The lower half of a protective cap closes round the wire element of a 5.8 GHz aerial on a racing drone and must let radio waves through. Taking the tip of the aerial's 4 mm stem as zero, the element stands on it, under 12 mm across and about 6 mm high, and the cap's upper half, 16.6 mm outside and 14.6 mm inside, begins 3 mm above the tip. It sits at the end of a long springy stem, so it should be light, and it knocks against grass and gravel; 2,000 are needed each year.

Metal would screen the element, so the cup is ABS, which moulds well and bonds with cement. Its lip is 1 mm thick and the wall below it about 2 mm, which leaves a shoulder for the upper half.

A 4.2 mm bore takes the last 3 mm of the stem and leaves 0.1 mm all round for cement. From a 6 mm neck the cup flares out to 16.6 mm, flush with the upper half. The hollow is 12.4 mm wide at the rim, so the element stands free.

At the rim a lip rises 1 mm. It is 14.4 mm outside, so the upper half slips over it with 0.1 mm for cement, centres itself and can't slide off sideways.

The mould parts at the shoulder below the lip: the cavity forms the flared outside, and the core forms lip, hollow and bore. No slides are needed. The gate is at the shoulder's edge.

CAD program (CadQuery, mm):

```python
"""Aerial cup, lip up. z = 0 is the neck's lower end, 3 mm below the tip of the stem."""

import cadquery as cq

STEM_D = 4
CAP_D = 16.6
CAP_WALL = 1
CAP_NECK_D = 6
CUP_H = 6
LIP_H = 1
BOND_LINE = 0.1


def outline(corners):
    """A sketch from corners (x, y) or (x, y, radius)."""
    points = [c[:2] for c in corners]
    sketch = cq.Sketch().polygon(points + points[:1])
    for corner in corners:
        if len(corner) > 2:
            x, y, r = corner
            sketch = sketch.vertices(cq.selectors.NearestToPointSelector((x, y, 0))).fillet(r).reset()
    return sketch


def turned(profile):
    """A solid from corners (diameter, z), revolved about Z."""
    sketch = outline([(c[0] / 2, *c[1:]) for c in profile])
    return cq.Workplane("XZ").placeSketch(sketch).revolve(360, (0, 0, 0), (0, 1, 0))


inside = CAP_D - 2 * CAP_WALL - 2 * BOND_LINE
cup = turned([(STEM_D + 2 * BOND_LINE, 0), (CAP_NECK_D, 0, 0.3), (CAP_NECK_D + 0.1, 2.2, 0.9), (CAP_D - 0.4, 3.3, 2.4), (CAP_D, CUP_H), (inside, CUP_H), (inside, CUP_H + LIP_H),
              (inside - 2 * CAP_WALL, CUP_H + LIP_H), (inside - 2 * CAP_WALL - 0.2, 4.3, 1), (STEM_D + 2 * BOND_LINE, 3.1)])

result = cup
```
